The focusing pinion of a microscope lies in an open slot in the back of a lacquered brass arm, and this part closes the slot and completes the bearings. Take the shaft's axis as datum: the shaft is 6 mm thick and lies 2.25 mm inside the arm's flat, 20 mm wide back. The teeth measure 9.5 mm over their tips and 7 mm in length, centred. The arm ends 13.5 mm above the axis, and a pointer begins 12 mm below it. Four M2 threads stand 7.3 mm to each side and 7.5 mm above and below. Spring washers of 12 mm diameter rub on both sides of the arm, around the shaft. Hard turning pushes the pinion outwards with 86 N. Yearly need: 200.

The cover is a brass block, 20 x 24.5 x 4 mm, milled and lacquered like the arm. It ends flush with the arm's top and sides and stays 1 mm clear of the pointer.

The shaft stands 0.75 mm proud of the arm's back, so a shallow round groove across the cover closes over it and is lapped in with the shaft. The teeth reach 2.5 mm into the cover. A pocket 2.8 mm deep clears them by 0.3 mm and leaves a 1.2 mm floor. It is 9 x 11 mm with 2 mm corner radii, which a 4 mm cutter leaves.

The thickness also serves the washers: they reach 3.75 mm over the joint, so 4 mm gives them a full face to rub on. Four M2 screws share the 86 N, about 22 N each, and stand in the solid corners around the pocket.

The model, in CadQuery:

```python
"""Bearing cover.

The origin is on the arm's back, level with the shaft's axis, which lies at x = -2.25.
x points out of the arm, y along the shaft and z up.
"""

import cadquery as cq

TEETH = 17
FOCUS_MODULE = 0.5
FOCUS_R = FOCUS_MODULE * TEETH / 2
FOCUS_SHAFT = 6
BRACKET_Z = 103.5
BRACKET_T = 7.5
BRACKET_TOP_Z = BRACKET_Z + BRACKET_T
PRISM_NECK_H = 17.5
FINE_TRAVEL = 2
ARM_Z = BRACKET_TOP_Z + PRISM_NECK_H + FINE_TRAVEL
ARM_BACK = 36.5
ARM_W = 20
ARM_H = 131
PITCH_X = 30
COARSE_X = PITCH_X + FOCUS_R
COARSE_Z = 248
CHANNEL_W = 10
COVER_T, COVER_BELOW, COVER_SCREWS = 4, 11, [(y, z) for y in (-7.3, 7.3) for z in (-7.5, 7.5)]

channel = (
    cq.Workplane("YZ")
    .rect(CHANNEL_W - 1, 11)
    .extrude(COVER_T - 1.2)
    .edges("|X")
    .fillet(2)
)
shaft = (
    cq.Workplane("XZ")
    .center(COARSE_X - ARM_BACK, 0)
    .circle(FOCUS_SHAFT / 2)
    .extrude(ARM_W / 2, both=True)
)
screws = cq.Workplane("YZ").pushPoints(COVER_SCREWS).circle(2.2 / 2).extrude(COVER_T)

cover = (
    cq.Workplane("XY", origin=(0, 0, -COVER_BELOW))
    .box(COVER_T, ARM_W, ARM_Z + ARM_H - COARSE_Z + COVER_BELOW, centered=(False, True, False))
    .cut(channel)
    .cut(shaft)
    .cut(screws)
)

result = cover
```
